This is the output of a robot's shoulder gearbox: planets drive it from behind and the arm's hub bolts to its front. z runs inward from the front face; angles are about the axis.

- Hub: a Ø19.96 pilot 3 long; on Ø31.5, eight places at 45° take seven M6 screws, 11 deep, and at 45° a Ø5 dowel, 6 deep.
- Bearing inner ring: bore 60, from z = 8 to 21. A plate clamps it from behind with four M4 screws on Ø48, the first at 67.5°.
- Four Ø8 planet pins on Ø48, the first at 22.5°; their planets lie from z = 23.2 to 36.2.
- Fixed parts leave Ø60 up to z = 3, then Ø64 up to z = 7.
- Peak torque 179 N m; tilting moment 180 N m.
- Runs in grease; 600 a year.

Torque enters through four pins and leaves through a bolted face only 21 mm away, so the carrier is one solid disc of C45. It is turned from both sides and its bearing journal is ground.

A Ø63 collar from z = 4 to 8 is the bearing's shoulder and clears the fixed bore by 0.5 all round. The journal ends at 20.8, so the ring stands 0.2 proud and the plate clamps the ring, not the carrier.

Each pin takes 179 / (4 × 0.024) = 1.9 kN, or 19 MPa on average over a hole 8 across and 12 deep. The planet's overhang raises that to about 165 at the hole's mouth, which C45 bears. These holes overlap the M6 holes in depth, but lie 22.5° away from them, which leaves 4.2 mm of steel between. The thinnest place is the 2 mm between pin hole and journal, which the journal's chamfer cuts to 1.5 at the hole's mouth.

The hub's pilot has 0.04 of play in its bore, and the dowel 0.03 in its hole, which is 5.03 wide. So the pilot keeps the hub within 0.02 of the axis, but inside that the dowel can touch first.

The model, in OpenSCAD:

```openscad
// Gearbox carrier. A shoulder's output: the hub bolts to its front, and the last stage's four planet pins are pressed into its back.

$fn = 96;

LEAD = 0.5;
PROUD = 0.2;  // a bearing ring under a clamping plate stands so far out of its seat: more than the 0.12 that its width may lack
DOWEL_PLAY = 0.03;  // a dowel beside a pilot is pressed in one piece, and has this play in the other
OUTPUT_PILOT = 20;
OUTPUT_PCD = 31.5;
OUTPUT_DOWEL = 5;
OUTPUT_THREAD = 13;
BOX_BEARING = [90, 8, 21];
BOX_BORE = 60;
CARRIER_NOSE = [50, 0, 4];
CARRIER_COLLAR_D = 63;
CARRIER_THREAD = 10;
DOWEL_DEPTH = 8;
BOX_RING_D = 72;
BOX_STAGES = [[24, 4, 23.2, 36.2], [18, 3, 41, 47]];
PLANET_PIN = [8, 12];
HUB_PILOT = 3;
EPS = 0.01;

function polar(radius, angle) = [radius * cos(angle), radius * sin(angle)];

function ring_of(diameter, count, start = 0) =
    [for (k = [0 : count - 1]) polar(diameter / 2, start + k * 360 / count)];

// A cylinder on the z axis between two heights.
module barrel(diameter, start, end) {
    translate([0, 0, start])
        cylinder(d = diameter, h = end - start);
}

// Flat-ended holes along z.
module drilled(diameter, points, start, end) {
    for (point = points)
        translate(point)
            barrel(diameter, start, end);
}

OUTPUT_RING = ring_of(OUTPUT_PCD, 8, 45);
OUTPUT_PIN = OUTPUT_RING[0];
OUTPUT_HOLES = [for (k = [1 : 7]) OUTPUT_RING[k]];
PLANET_PCD = (BOX_STAGES[0][0] + BOX_RING_D) / 2;
PLANET_HOLES = ring_of(PLANET_PCD, BOX_STAGES[0][1], 22.5);
CARRIER_HOLES = ring_of(PLANET_PCD, BOX_STAGES[0][1], 67.5);
CARRIER_BACK = BOX_BEARING[2] - PROUD;

// The stepped body with its pilot bore and chamfered rims.
module body() {
    nose = CARRIER_NOSE[0] / 2;
    collar = CARRIER_COLLAR_D / 2;
    seat = (BOX_BORE + 0.01) / 2;
    pilot = OUTPUT_PILOT / 2;

    rotate_extrude()
        polygon([
            [pilot + LEAD, 0],
            [nose - LEAD, 0],
            [nose, LEAD],
            [nose, CARRIER_NOSE[2]],
            [collar, CARRIER_NOSE[2]],
            [collar, BOX_BEARING[1]],
            [seat, BOX_BEARING[1]],
            [seat, CARRIER_BACK - LEAD],
            [seat - LEAD, CARRIER_BACK],
            [0, CARRIER_BACK],
            [0, HUB_PILOT + 1],
            [pilot, HUB_PILOT + 1],
            [pilot, LEAD]
        ]);
}

difference() {
    body();
    drilled(6, OUTPUT_HOLES, -EPS, OUTPUT_THREAD);
    drilled(OUTPUT_DOWEL + DOWEL_PLAY, [OUTPUT_PIN], -EPS, DOWEL_DEPTH);
    drilled(PLANET_PIN[0], PLANET_HOLES, CARRIER_BACK - PLANET_PIN[1], CARRIER_BACK + EPS);
    drilled(4, CARRIER_HOLES, CARRIER_BACK - CARRIER_THREAD, CARRIER_BACK + EPS);
}
```
